We need a cover for the small control board on a server's right rack ear; 2,000 a year. Datum: centreline x = 0, floor's underside z = 0, ear face y = 0 with y forward.

- Ear: two tabs with M3 threads at y = 7. One has its face at z = 85.3, hole at x = 229.5; the other has its face at x = 219.2, hole at z = 74.
- Board: 19.6 x 46 x 1.6, front face at y = 21.5, holes for 2.2 mm screws at (x, z) = (229.5, 80) and (226, 43). This part carries it.
- 3 mm lamps at x = 236.5, z = 55, 61, 67 and 73, tips at y = 30.
- 6 mm buttons at (227.5, 69) and (227.5, 57.5), tips at y = 30.7. A 4 mm reset button at (235.3, 48), tip at y = 29.7, must be hard to press by accident. Travel is 0.5.

Room: x = 217 to 241.3, z = 29 to 88, and a rack door at y = 47. Fingers push on it daily.

Seven openings, two board posts and a closed box shape would take several folded and welded pieces in sheet. One moulding does it all, so this part is worth its tool. The material is flame-retardant PC-ABS, with a 1.6 mm wall.

The box is 23.8 x 51 mm and 30 mm deep. That puts its rim level with the lamps' tips. The openings lie in a field sunk 0.3 mm, where the two main buttons stand 1 mm proud and the reset button is flush, so that a passing hand misses it. Each opening is 0.6 mm wider than what passes through it.

The mould opens along y, with the face in the cavity. The sides have 0.6 degrees of draft, about 0.3 mm over the depth. Two posts inside reach back to the board and take its tapping screws.

The fixing holes lie in the top and the inner side, across the mould's opening, and need two slides. In return both screws are countersunk flush and the face stays free of them.

The model, in CadQuery:

```python
"""Control housing. The ear face lies at y = 803 here; x and z are as in the brief."""

import cadquery as cq

DEPTH = 800
T = 1  # the posts end this far under the face's outside, within its wall
SINK_D, SINK_HOLE = 5, 3.6  # undercut countersunk M3 heads
EAR_T = 1.5
EAR_X = 482.6 / 2
EAR_FACE = DEPTH + 2 * EAR_T
POD_X, POD_Z, POD_DEEP, POD_WALL = (217.5, EAR_X), (36, 87), 30, 1.6
POD_FACE = EAR_FACE + POD_DEEP
POD_BOARD_Y = POD_FACE - 8.5
POD_BOSSES = [(229.5, 80), (226, 43)]
LAMPS = [(236.5, 73 - 6 * i) for i in range(4)]
BUTTONS, RESET = [(227.5, 69), (227.5, 57.5)], (235.3, 48)
BUTTON_D = 6
RESET_D = 4
LAMP_D = 3


def rounded(width, height, r):
    return cq.Sketch().rect(width, height).vertices().fillet(r)


def front(y, places):
    """Places, given as (x, z), on a workplane that faces forward."""
    return cq.Workplane("ZX", origin=(0, y, 0)).pushPoints([(z, x) for x, z in places])


def pod_form(inset):
    outline = rounded(POD_Z[1] - POD_Z[0] - 2 * inset, POD_X[1] - POD_X[0] - 2 * inset, 2.5 - inset)
    return (
        cq.Workplane("ZX", origin=(sum(POD_X) / 2, EAR_FACE, sum(POD_Z) / 2))
        .placeSketch(outline)
        .extrude(POD_DEEP - inset, taper=0.6)
        .faces(">Y")
        .edges()
        .fillet(2 - inset)
    )


pod = pod_form(0).cut(pod_form(POD_WALL))

bosses = front(POD_BOARD_Y, POD_BOSSES).circle(2.2).extrude(POD_FACE - T - POD_BOARD_Y, taper=-0.6)
boss_holes = front(POD_BOARD_Y, POD_BOSSES).circle(0.88).extrude(POD_FACE - POD_WALL - POD_BOARD_Y, taper=0.5)
pod = pod.union(bosses).cut(boss_holes)

recess = (
    cq.Workplane("ZX", origin=(230.5, POD_FACE, 59.5))
    .placeSketch(rounded(35, 16.6, 1.5))
    .extrude(0.3, both=True)
)
pod = pod.cut(recess)

for spots, d in ((LAMPS, LAMP_D), (BUTTONS, BUTTON_D), ([RESET], RESET_D)):
    pod = pod.cut(front(POD_FACE, spots).circle((d + 0.6) / 2).extrude(-POD_WALL))

# one screw in the top, one in the left side
pod = (
    pod.copyWorkplane(cq.Workplane("XY", origin=(0, 0, POD_Z[1])))
    .pushPoints([(229.5, EAR_FACE + 7)])
    .cskHole(SINK_HOLE, SINK_D, 90, depth=POD_WALL + 0.2)
)
pod = (
    pod.copyWorkplane(cq.Workplane("ZY", origin=(POD_X[0], 0, 0)))
    .pushPoints([(74, EAR_FACE + 7)])
    .cskHole(SINK_HOLE, SINK_D, 90, depth=POD_WALL + 0.2)
)

result = pod
```
